Refrigerant boils in four thin layers of an air dryer's brazed core. In each layer it crosses from side to side four times, one pass above the other. This part fills one pass.

- Pass: 5 mm between the two sheets that it is brazed to, 23 mm high, 84 mm long between the side bars.
- Flow runs along the 84 mm. At alternate ends a 7 mm gap beside the dividing bar leads to the next pass; the refrigerant must be able to turn there.
- Design pressure 25 bar, pushing the sheets apart. The metal is soft after furnace brazing.
- R134a with some oil, near 1 °C in service.
- Needed: 19,200 a year.

The turns set the length. With 7 mm left open at both ends, 84 mm becomes 70 mm, and one piece suits every pass whichever way it flows.

It is a square wave of 0.15 mm 3003 strip, lanced and folded, 5 mm high so that its crests braze to both sheets. Nineteen walls at 1.2 mm pitch make 21.75 mm, which leaves about 0.6 mm above and below for easy stacking. The walls run along the flow.

The pitch follows from pressure. Each wall ties 1.2 mm of sheet: 2.5 × 1.2 / 0.15 = 20 MPa, half the yield of soft 3003. At twice the pitch the stress would reach that yield.

The 70 mm are five strips of 14 mm, each second one half a pitch aside, which stirs liquid and vapour as they pass.

The model, in CadQuery:

```python
"""Evaporator fin."""

import cadquery as cq

COLD_GAP = 5
CORE_FIN_T = 0.15
CORE_FIN_PITCH = 1.2
CORE_FIN_STRIP = 14
EVAP_FIN_WALLS, EVAP_FIN_STRIPS = 19, 5


def fin_strip(height, walls, shift):
    """A square wave across x, with a wall at x = shift and a crest on top after it."""
    t, pitch = CORE_FIN_T, CORE_FIN_PITCH
    return (
        cq.Workplane("XZ")
        .moveTo(-t / 2, 0)
        .rect((walls - 1) * pitch + t, height, centered=False)
        .extrude(-CORE_FIN_STRIP)
        .pushPoints([(shift + k * pitch + t / 2, k % 2 * t) for k in range(-1, walls - 1)])
        .rect(pitch - t, height - t, centered=False)
        .cutBlind(-CORE_FIN_STRIP)
    )


height = COLD_GAP
walls = EVAP_FIN_WALLS
strips = EVAP_FIN_STRIPS

waves = [fin_strip(height, walls, shift) for shift in (0, CORE_FIN_PITCH / 2)]

result = waves[0]
for k in range(1, strips):
    result = result.union(waves[k % 2].translate((0, k * CORE_FIN_STRIP, 0)))
```
